Under the middle of a moving frame, three leaning air cylinders push the cabin's weight up. Design the bracket that joins one cylinder's head pivot to the frame; 36 are made a year.

- Pivot axis: level, 100 below the frame's mounting face.
- On the pivot, two taper roller bearings, 55 outside and 17 wide, with their outer faces 97 from the centre. The pivot is one piece, 192 long and 52 thick between the seals, and goes in endways. Inboard of each bearing sits a 55 x 7 shaft seal. Each bearing is shimmed under an 80 mm cap with four M6 on a 69 circle.
- The cylinder's fork swings between the bearings and needs 70 clear on each side of the centre at the pivot. It comes in from one side only. Its second ear swings on the opposite, free side, but there, from 35 past the pivot on, the 45 next to the mounting face stay clear.
- The mounting plate is 15 thick and can be tapped M12 and reamed for 10 mm dowels.
- Load: up to 31 kN, parked at 47° to the mounting face and pushing towards the free side. When the frame tilts, the angle can fall below 40°.
- The bearings must be shimmed before the bracket goes on the frame.

Shimming on the bench needs both bearing seats in one rigid piece. Two separate blocks would only find their spacing once bolted to the frame. So this is a single clevis, sand cast in steel, with 1.5° of draft from the sole. Sand-cast steel of this size needs about 3 mm of stock to clean up, and the sole has that. The cap faces have 4.5 mm, measured at the pivot: from there to the ears' tips the draft takes 42 × tan 1.5° = 1.1 mm, which leaves 3.4 mm. With 1 mm at the pivot, the tips would end 0.1 mm short of the finished face.

The ears are 28 thick, from 70 to 98 out. Each is bored for seal and bearing down to a 2.5 mm ledge that stops the seal. On the free side a bridge, 45 high, ties the ears together and takes the bearings' preload. Both dowels stand in it, at ±30, where they can't spread the ears.

The ears widen into triangles towards an 18 mm foot. Parked, the line of force meets the sole 100 / tan 47° = 93 mm towards the bridge. The foot reaches 110 there, so the parked load presses it on and doesn't tip it. With the frame tilted, the line can pass the foot's edge: at 40° it meets the sole at 119 mm. Four M12 screws in spot faces hold it then. Even a load along the sole would pull only 31 kN × 100 / (110 + 82) = 16 kN on the two screws at the open side, 8 kN each, and an M12 of class 8.8 already clamps with about 40 kN.

The part in CadQuery (millimetres):

```python
"""Hanger, drawn upside down: the pivot is the x axis, the sole that meets the frame lies at z = -100, and the bridge is on the +y side."""

import math
import cadquery as cq

SUPPORT_TOP_Z = 1780
PITCH = {6: 1, 8: 1.25, 10: 1.5, 12: 1.75, 20: 2.5}
CLEAR = {6: 6.6, 8: 9, 10: 11, 12: 13.5, 20: 22}
DRILL_PAST = 3  # pitches drilled beyond a blind thread
LEAD_IN = 0.5
EDGE = 1
DIAGONALS = (45, 135, 225, 315)
YOKE_DRAFT = math.radians(1.5)
YOKE_FILLET = 6
EAR_R, EAR_IN, EAR_T = 42, 49, 28
EAR_OUT = EAR_IN + EAR_T
TAPER_OD = 55
EAR_BORE = TAPER_OD - 0.03
LEDGE_D, LEDGE_T = 52.5, 2.5  # the shoulder that the seal is pressed against; the pivot passes through it on its way in
CAP_PCD = 69
CAP_TAP = 13
HANGER_SPREAD = 21  # added to EAR_IN and EAR_OUT: the ears stand from 70 to 98 out
BLOCK_FILLET = 9
BLOCK_BEVEL = 4  # here only a margin for picking edges
BLOCK_MID = EAR_IN + EAR_T / 2
HANGER_EAR = (60, 75)
CLEVIS_FOOT, CLEVIS_LUG, CLEVIS_BOLT, CLEVIS_BEVEL, SPOT_D, SPOT_DEPTH = 18, 35, 22, 8, 22, 2
BRIDGE_Y, BRIDGE_H = 36, 45  # ties the two ears and takes the bearings' preload, on the side away from the cylinder and clear of the fork's swing
CLEVIS_DOWELS = ((30, 60), (-30, 60))  # both in the bridge, where they can't spread the ears
SOLE_STOCK, FACE_STOCK = 3, 4.5  # what is machined off the casting; the caps' faces have theirs at the pivot, and the draft takes 1.1 of it by the ears' tips
DOWEL_D = 10
DOWEL_DEPTH = 12
BEAM_Z = 1845
CHORD_H = 50
CROSS_Z = BEAM_Z + CHORD_H
BELLY_T = 15
BELLY_Z = CROSS_Z - BELLY_T
HANGER_H = BELLY_Z - SUPPORT_TOP_Z


def polar(d, angles):
    return [(d / 2 * math.cos(math.radians(a)), d / 2 * math.sin(math.radians(a))) for a in angles]


def blind_thread(part, points, size, depth):
    part = part.pushPoints(points).hole(size, depth)
    return part.pushPoints(points).hole(size - PITCH[size], depth + DRILL_PAST * PITCH[size])


def clevis_bolts(spread, ear):
    return [(s * (BLOCK_MID + spread), y) for s in SIDES for y in (-ear[0] - CLEVIS_BOLT, ear[1] + CLEVIS_BOLT)]


SIDES = (1, -1)


def ear_bore(part, side, outer):
    """The bearing bore with its lead-in and the seal's shoulder, and the cap's four threads, down from an ear's outer face."""
    seat = cq.Plane(origin=(side * outer, 0, 0), xDir=(0, 1, 0), normal=(side, 0, 0))
    part = (
        part.copyWorkplane(cq.Workplane(seat))
        .pushPoints([(0, 0)])
        .hole(LEDGE_D, outer)
        .pushPoints([(0, 0)])
        .cskHole(EAR_BORE, EAR_BORE + 2 * LEAD_IN, 90, EAR_T - LEDGE_T)
    )
    return blind_thread(part, polar(CAP_PCD, DIAGONALS), 6, CAP_TAP)


def clevis_outline(height, ear, stock, half):
    """From the side: a triangle round the bearing's boss, on a foot with drafted ends; it reaches half to each side."""
    root, sole = CLEVIS_FOOT - height, -height - stock
    corners = [(ear[1], root), (-ear[0], root)]
    touch = [polar(2 * EAR_R, [math.degrees(math.atan2(z, y) + s * math.acos(EAR_R / math.hypot(y, z)))])[0] for (y, z), s in zip(corners, SIDES)]
    shut, toe, flare = ear[1] + CLEVIS_LUG, -ear[0] - CLEVIS_LUG, (root - sole) * math.tan(YOKE_DRAFT)
    return (
        cq.Workplane("YZ", origin=(-half, 0, 0))
        .polyline([touch[1], corners[1], (toe, root), (toe - flare, sole), (shut + flare, sole), (shut, root), corners[0], touch[0]])
        .threePointArc((0, EAR_R), touch[1])
        .close()
        .extrude(2 * half)
        .edges("|X")
        .filter(lambda e: abs(e.Center().z - root) < 1e-3 and toe + 1 < e.Center().y < shut - 1)
        .fillet(BLOCK_FILLET)
    )


def clevis_casting(height, spread, ear, stock, face_stock):
    """Two ears and their bridge as they leave the sand, drafted from the sole; stock stands on the sole, and face_stock on the outer faces."""
    lean, sole, root, top, far = math.tan(YOKE_DRAFT), -height - stock, CLEVIS_FOOT - height, BRIDGE_H - height, 2 * height
    inner, outer = EAR_IN + spread, EAR_OUT + spread + face_stock

    side = (
        cq.Workplane("YZ", origin=(-far, 0, 0))
        .polyline([(BRIDGE_Y, top), (BRIDGE_Y - (far + top) * lean, -far), (far, -far), (far, top)])
        .close()
        .extrude(2 * far)
        .edges(cq.selectors.NearestToPointSelector((0, BRIDGE_Y, top)))
        .fillet(BLOCK_FILLET)
    )
    bridge = clevis_outline(height, ear, stock, inner + CLEVIS_BEVEL).intersect(side)

    def wedge(half, slope):
        return (
            cq.Workplane("XZ", origin=(0, far, 0))
            .polyline([(s * (half + z * slope), z) for s, z in ((1, sole), (1, far), (-1, far), (-1, sole))])
            .close()
            .extrude(2 * far)
        )

    return (
        clevis_outline(height, ear, stock, far)
        .intersect(wedge(outer, -lean))
        .cut(wedge(inner, lean))
        .edges()
        .filter(lambda e: abs(e.Center().x) < inner + BLOCK_BEVEL and e.Center().z > root - EDGE)
        .chamfer(CLEVIS_BEVEL)
        .union(bridge)
        .edges()
        .filter(
            lambda e: -height + EDGE <= e.Center().z <= top + 0.1
            and BRIDGE_Y - 2 * EDGE <= e.Center().y <= far
            and inner - BLOCK_BEVEL < abs(e.Center().x) < inner
        )
        .fillet(YOKE_FILLET)
    )


height = HANGER_H
spread = HANGER_SPREAD
ear = HANGER_EAR

casting, outer = clevis_casting(height, spread, ear, SOLE_STOCK, FACE_STOCK), EAR_OUT + spread
part = casting.intersect(cq.Workplane("XY").box(2 * outer, 4 * height, 2 * height))  # the sole and the caps' faces
for s in SIDES:
    part = ear_bore(part, s, outer)
part = (
    part.copyWorkplane(cq.Workplane("XY", origin=(0, 0, 2 * CLEVIS_FOOT - SPOT_DEPTH - height)))
    .pushPoints(clevis_bolts(spread, ear))
    .cboreHole(CLEAR[12], SPOT_D, CLEVIS_FOOT, 2 * CLEVIS_FOOT)
)
part = (
    part.copyWorkplane(cq.Workplane("XY", origin=(0, 0, -height)))
    .pushPoints(CLEVIS_DOWELS)
    .circle(DOWEL_D / 2)
    .cutBlind(DOWEL_DEPTH + 2)
)

result = part
```
